- Hangs a flood lamp under a rover's camera head. The lamp's aim is set by hand and must stay put.
- Datum: the lamp's pivot; x forward, z up.
- Head underside: flat at z = 121, with four M4 threads at x = -64 and -36, y = ±17.
- Lamp: 160 g, 28 deep, 56 wide, 52 high. Its pivot bosses end at y = ±32 and have M6 threads for thumb screws.
- The lamp's lead comes down from the head behind the pivot and needs somewhere to be tied.
- Shocks of 10 g on rocks, desert sun and dust.
- Four a year.

Ten g on 160 g is only 16 N, so strength hardly matters. At four a year, a shape with a fork, a slanting stem and a foot suits sintered nylon: one piece, no tooling, no joints.

The fork is 76 mm wide with 6 mm cheeks, which leaves the 64 mm between the lamp's bosses. The cheeks can flex a little, so the thumb screws through 6.6 mm holes really clamp the lamp. The fork's bridge starts 66 mm above the pivot. The lamp's corners swing at 29.5 mm, so it turns freely. A 32 × 14 mm slot lightens each cheek.

The screws lie 50 mm behind the pivot, so a 22 mm wide stem leans back from the bridge to a 50 × 46 mm foot, 6 mm thick. The lead is tied to that stem. At its thin end, 22 × 22 mm, 16 N × 72 mm gives under 1 MPa.

The model, in OpenSCAD:

```openscad
// Lamp yoke. A stem under the head, and an open fork in which two knobs clamp the lamp at its aim.

$fn = 96;

CLEARANCE_M4 = 4.5;
CLEARANCE_M6 = 6.6;
HEAD_LOW = 35;
LAMP_Z = -86;

YOKE_W = 76;
YOKE_WALL = 6;
YOKE_H = 72;
YOKE_SHOULDER = 14;
YOKE_EYE_R = 20;
YOKE_TOP = [-24, 10];
YOKE_SLOT = [32, 14, 40];  // length, width, height of its centre

STEM_W = 22;
STEM_ROOT = [-52, -22];
STEM_TIP = [-18, 4];
HANGER = [-72, -22];
HANGER_W = 46;
HANGER_T = 6;
HANGER_SCREW_X = [-64, -36];
BOTH = [-1, 1];

top = HEAD_LOW - LAMP_Z - HANGER_T;
sink = 1;  // how far the stem runs into the yoke and the hanger
eps = 0.01;

module rounded_rectangle(size, r) {
    offset(r = r)
        square([size[0] - 2 * r, size[1] - 2 * r], center = true);
}

module slot(length, width) {
    hull()
        for (s = BOTH)
            translate([s * (length - width) / 2, 0])
                circle(d = width);
}

module yoke_side() {
    difference() {
        polygon(concat(
            [for (a = [180 : 360 / $fn : 360]) YOKE_EYE_R * [cos(a), sin(a)]],
            [[YOKE_TOP[1], YOKE_H], [YOKE_TOP[0], YOKE_H]]
        ));
        translate([(YOKE_TOP[0] + YOKE_TOP[1]) / 4, YOKE_SLOT[2]])
            rotate(95)
                slot(YOKE_SLOT[0], YOKE_SLOT[1]);
    }
}

module yoke_front() {
    difference() {
        rounded_rectangle([YOKE_W, 2 * YOKE_H], YOKE_SHOULDER);
        rounded_rectangle([YOKE_W - 2 * YOKE_WALL, 2 * (YOKE_H - YOKE_WALL)], YOKE_SHOULDER - YOKE_WALL);
    }
}

module yoke() {
    intersection() {
        rotate([90, 0, 0])
            linear_extrude(YOKE_W + 2 * eps, center = true)
                yoke_side();
        rotate([90, 0, 90])
            linear_extrude(YOKE_W, center = true)
                yoke_front();
    }
}

module stem() {
    rotate([90, 0, 0])
        linear_extrude(STEM_W, center = true)
            polygon([
                [STEM_ROOT[0], top],
                [STEM_TIP[0], YOKE_H],
                [STEM_TIP[0] + sink, YOKE_H - sink],
                [STEM_TIP[1] - sink, YOKE_H - sink],
                [STEM_TIP[1], YOKE_H],
                [STEM_ROOT[1], top],
                [STEM_ROOT[1] - sink, top + sink],
                [STEM_ROOT[0] + sink, top + sink]
            ]);
}

module hanger() {
    translate([(HANGER[0] + HANGER[1]) / 2, 0, top])
        linear_extrude(HANGER_T)
            rounded_rectangle([HANGER[1] - HANGER[0], HANGER_W], 5);
}

module hanger_screws() {
    for (x = HANGER_SCREW_X, s = BOTH)
        translate([x, s * (HANGER_W + STEM_W) / 4, top - eps])
            cylinder(d = CLEARANCE_M4, h = HANGER_T + 2 * eps);
}

module lamp_knobs() {
    rotate([90, 0, 0])
        cylinder(d = CLEARANCE_M6, h = YOKE_W + 2 * eps, center = true);
}

difference() {
    union() {
        yoke();
        stem();
        hanger();
    }
    hanger_screws();
    lamp_knobs();
}
```
